- Body of a piston accumulator, with oil at one end and nitrogen at the other; 300 a year
- Pressure 21 MPa, tested at 31.5 MPa
- Datum: the oil end
- Both end caps reach 25 mm in, with M62 x 1.5 threads and 57.95 mm sealing lands. The oil cap's flange bears on the datum; the gas cap seats on a shoulder 14 mm inside its end
- The gas cap's O-ring is centred 4.9 mm from that cap's inner end
- Piston: 38 mm long, with guide rings for a 58 mm bore; it needs at least 140 mm of travel
- A 5 mm spring pin, 6 mm from the datum, locks the oil cap for good
- If someone unscrews the gas cap under pressure, the gas must escape while the thread still holds

The bore is 58 mm, and 25 + 38 + 25 mm of caps and piston plus 150 mm of travel make the tube 238 mm long. A 5 mm wall gives 133 MPa at the bore at 21 MPa, and 200 MPa in the test, which 42CrMo4 bears with a good margin.

The threads lie outside the seals, so the thinner wall there sees no pressure from inside. It carries only the caps' pull: 55.5 kN on 583 mm² at the 62.3 mm relief, or 95 MPa.

A 2 mm vent opens into the relief at the gas end. After about 5 mm of unscrewing, the O-ring leaves the bore and the gas blows out there, with nearly 8 mm of full thread still engaged.

Drawn tube is bored and threaded at both ends, drilled for the vent, and honed through, so that the piston's seal meets no step. The pin's hole comes last: the thread decides where the oil cap stops, so the cap is tightened first, and tube and cap are drilled together. Paint stays on the outside.

The model, in FreeCAD:

```python
"""Accumulator tube."""

import FreeCAD as App
import Part
from FreeCAD import Vector

ACC_D, ACC_TUBE_L = 68, 238
ACC_BORE = 58
ACC_M = 62
ACC_THREAD = 14
ACC_RELIEF = 3.5
ACC_RELIEF_D = 62.3
ACC_SHOULDER = 59.4
ACC_PIN, ACC_PIN_AT, ACC_VENT = (5, 20), 6, 2
NEAR = Vector(0, -1, 0)

# (diameter, height) of the holes through the wall at +y
ACC_TUBE_HOLES = {"lock pin": (ACC_PIN[0], ACC_PIN_AT),
                  "vent": (ACC_VENT, ACC_TUBE_L - ACC_THREAD + ACC_RELIEF / 2)}


def spin(points):
    """Revolves a half section of (diameter, height) points."""
    corners = [Vector(d / 2, 0, z) for d, z in points]
    section = Part.Face(Part.makePolygon(corners + corners[:1]))
    return section.revolve(Vector(0, 0, 0), Vector(0, 0, 1), 360)


def drill(shape, holes):
    """Cuts each hole through the near wall, into the bore."""
    for d, z in holes:
        start = Vector(0, ACC_D / 2 + 1, z)
        shape = shape.cut(Part.makeCylinder(d / 2, ACC_D - ACC_BORE + 1, start, NEAR))
    return shape


ACC_MOUTH = [(ACC_M + 1, 0), (ACC_M, 0.5), (ACC_M, ACC_THREAD - ACC_RELIEF),
             (ACC_RELIEF_D, ACC_THREAD - ACC_RELIEF), (ACC_RELIEF_D, ACC_THREAD),
             (ACC_SHOULDER, ACC_THREAD), (ACC_BORE, ACC_THREAD + 2)]

end = [*ACC_MOUTH[::-1], (ACC_D - 1, 0), (ACC_D, 0.5)]
shell = spin([*end, *((d, ACC_TUBE_L - z) for d, z in end[::-1])])

result = drill(shell, ACC_TUBE_HOLES.values())
Part.show(result)
```
